- Function: joins an arm support's rod to the cuff that lifts the upper arm, with the cuff's turning axis square to the rod.
- The rod is 10 across. It has a 5.2 mm cross hole on the cuff's axis and ends 10 mm past it.
- The cuff turns on a sleeve that stands on the block's inner face. A countersunk M5 screw on the cuff's axis holds the sleeve and reaches 5.8 mm into the block. A bush flange, 22 across, rubs on that face.
- The arm's middle is 54.6 from that face and must be 75.6 from the rod's axis.
- Load: 30 N upward at the arm's middle, about 1,000 times a shift.
- Sweat, rain, knocks. 600 a year.

The two distances put the rod's axis 75.6 - 54.6 = 21 mm from the inner face. The flange asks for a face 22 wide, so the block is 22 square. That leaves about 6 mm beside the rod's 10.1 bore. With the same wall beyond the rod, the length is 32.

The arm twists the block about the rod with 30 × 0.0756 = 2.3 N m. Friction alone should not hold that for years, so an M5 × 25 screw passes through the rod's cross hole. It enters from the outer end, clears the metal down to the rod's axis and has about 9 mm of thread beyond the rod.

The same tapped hole runs on through the inner face and takes the sleeve's screw. The two tips stay 1.2 mm apart. One axis thus serves both joints.

At these loads 6061-T6 is ample. The block is milled, with 2 mm corners, and powder-coated. The rod's bore and the tapped hole are plugged for the coating: even 0.06 mm of powder all round would leave the bore 9.98 wide, too tight for the rod.

CAD program (FreeCAD, mm):

```python
"""Cuff block. The rod runs along x, the cuff's axis along z; the sleeve stands on the inner face, at z = 0."""

import FreeCAD as App
import Part
from FreeCAD import Vector

EDGE = 0.5  # broken edges and lead-ins
CLEAR = {3: 3.2, 4: 4.5, 5: 5.3, 6: 6.6}  # clearance holes
SOCKET_D = 10.1
CUFF_BLOCK_W, CUFF_BLOCK_L, CUFF_ROD_IN = 22, 32, 21
CUFF_SCREW = 5


def flat_edges(part):
    """The edges of a plate's two faces."""
    return [e for e in part.Edges if abs(e.Vertexes[0].Z - e.Vertexes[-1].Z) < 1e-6]


block = Part.makeBox(
    CUFF_BLOCK_W, CUFF_BLOCK_W, CUFF_BLOCK_L, Vector(-CUFF_BLOCK_W / 2, -CUFF_BLOCK_W / 2, 0)
)
upright = [e for e in block.Edges if abs(e.Vertexes[0].Z - e.Vertexes[-1].Z) > 1]
block = block.makeFillet(2, upright)
block = block.makeChamfer(EDGE, flat_edges(block))

screw = Part.makeCylinder(CUFF_SCREW / 2, CUFF_BLOCK_L + 2, Vector(0, 0, -1))
clearance = Part.makeCylinder(
    CLEAR[CUFF_SCREW] / 2, CUFF_BLOCK_L - CUFF_ROD_IN + 1, Vector(0, 0, CUFF_ROD_IN)
)
rod = Part.makeCylinder(
    SOCKET_D / 2, CUFF_BLOCK_W + 2, Vector(-CUFF_BLOCK_W / 2 - 1, 0, CUFF_ROD_IN), Vector(1, 0, 0)
)

result = block.cut(screw).cut(clearance).cut(rod).removeSplitter()
Part.show(result)
```
